We need a fixed stub that carries a free-turning roller under a moving conveyor belt.

It stands square on the flat face of a steel elbow and never comes off again. Measure from that face. The elbow has a central hole, 24.2 mm wide and 17 deep, to locate the stub. The roller runs on two ball bearings of 100 mm bore and 24 width, whose inner rings lie from 45 to 69 and from 229 to 253 mm. They need a shoulder on the elbow's side. A loose washer, 112 mm across and 10 thick, with an M20 screw keeps them on, inside a roller that ends at 294 mm.

The roller's load acts at 149 mm: 29 kN rated, 40 kN when the lift stalls. The rated load returns with every lift. Dust and rain; 12 a year.

The root decides this part, since the load repeats there and the joint is a weld. The stub is turned from S355, which welds well.

A pilot, 24 mm across and 15 long, centres it in the elbow. From a core of 32 mm the end is bevelled out to a 112 mm collar over a length of 24 mm, so the weld fills nearly the whole section. Rated load bends it with 29 × 149 = 4.3 kN m, or about 31 MPa; a stall gives 43.

The collar ends at 45 mm and forms the bearings' shoulder, 6 mm high. From there runs the ground journal. Its inner rings don't turn under the load, so they should slide on easily. A bearing's bore may measure 99.98 to 100 mm, so on a journal of 99.99 mm a ring could be 0.01 mm tight. The journal is therefore ground to 99.96 to 99.98 mm, drawn as 99.97, which leaves 0 to 0.04 mm of play. It ends at 253.4 mm, so the washer leaves the bearings 0.4 mm of float. The end has an M20 thread, 42 mm deep, and washer and screw head stay inside the roller.

CAD program (build123d, mm):

```python
"""Short spindle."""

from build123d import *

SHORT_ROLLER = 290
ROLLER_GAP = 4
ROLLER_BEARINGS = {"Long": (100, 150, 50), "Short": (100, 150, 24)}  # 24020, which aligns itself, and 6020
JOURNAL, COLLAR_D, COLLAR_L, ROLLER_FLOAT = ROLLER_BEARINGS["Long"][0], 112, 45, 0.4
SPINDLE_D, PILOT_D, PILOT_L, WELD_LAND, WELD_BEVEL = JOURNAL - 0.03, 24, 15, 32, 24  # the journal is ground to 99.96 to 99.98, so that the bearings slide on
SHORT_SPINDLE = SHORT_ROLLER + 2 * ROLLER_GAP - COLLAR_L + ROLLER_FLOAT  # its end washer and screw lie inside the shell
PITCH = {4: 0.7, 5: 0.8, 6: 1, 8: 1.25, 10: 1.5, 12: 1.75, 16: 2, 20: 2.5}


def outline(*points):
    """A polygon as a face, whichever way round it is given."""
    points = [Vector(p) for p in points]
    anticlockwise = sum(a.cross(b).Z for a, b in zip(points, points[1:] + points[:1])) > 0
    return Face(Wire.make_polygon(points if anticlockwise else points[::-1]))


def drilled(*holes, plane=Plane.XY, deep=400):
    """Cutters for round holes, each given as (diameter, places), square to plane and deep to both sides."""
    return [Solid.make_cylinder(d / 2, 2 * deep, Plane(plane.from_local_coords((*tuple(p)[:2], -deep)), x_dir=plane.x_dir, z_dir=plane.z_dir)) for d, places in holes for p in places]


def turned(*profile, holes=()):
    """A piece turned about z from its half section (diameter, z), with bolt holes along z."""
    with BuildPart() as piece:
        with BuildSketch(Plane.XZ):
            add(outline(*[(d / 2, z) for d, z in profile]))
        revolve(axis=Axis.Z)
        if holes:
            add(drilled(*holes), mode=Mode.SUBTRACT)
    return piece.part


def tapped(d, deep, places, plane):
    """Cutters for blind holes from plane downward, ending in the drill's point."""
    drill = d - PITCH.get(d, 0)
    hole = Solid.revolve(Plane.XZ * outline((0, 1), (d / 2, 1), (d / 2, -deep), (drill / 2, -deep), (drill / 2, -deep - 3 * PITCH[d]), (0, -deep - 3 * PITCH[d] - 0.3 * drill)), 360, Axis.Z)
    return [plane * Pos(*p) * hole for p in places]


def spindle_root():
    """The pilot that centres a spindle in the elbow, the bevel that its weld fills from the core out, and the collar that the bearing stands on.

    The weld is ground flush. A rated lift bends it with 31 MPa, under its fatigue limit of 52.
    """
    return (0, -PILOT_L), (PILOT_D - 2, -PILOT_L), (PILOT_D, 1 - PILOT_L), (PILOT_D, 0), (WELD_LAND, 0), (COLLAR_D, WELD_BEVEL), (COLLAR_D, COLLAR_L), (SPINDLE_D, COLLAR_L)


with BuildPart() as spindle:
    add(turned(*spindle_root(), (SPINDLE_D, SHORT_SPINDLE - 1), (SPINDLE_D - 2, SHORT_SPINDLE), (0, SHORT_SPINDLE)))
    add(tapped(20, 42, [(0, 0)], Plane.XY.offset(SHORT_SPINDLE)), mode=Mode.SUBTRACT)

result = spindle.part
```
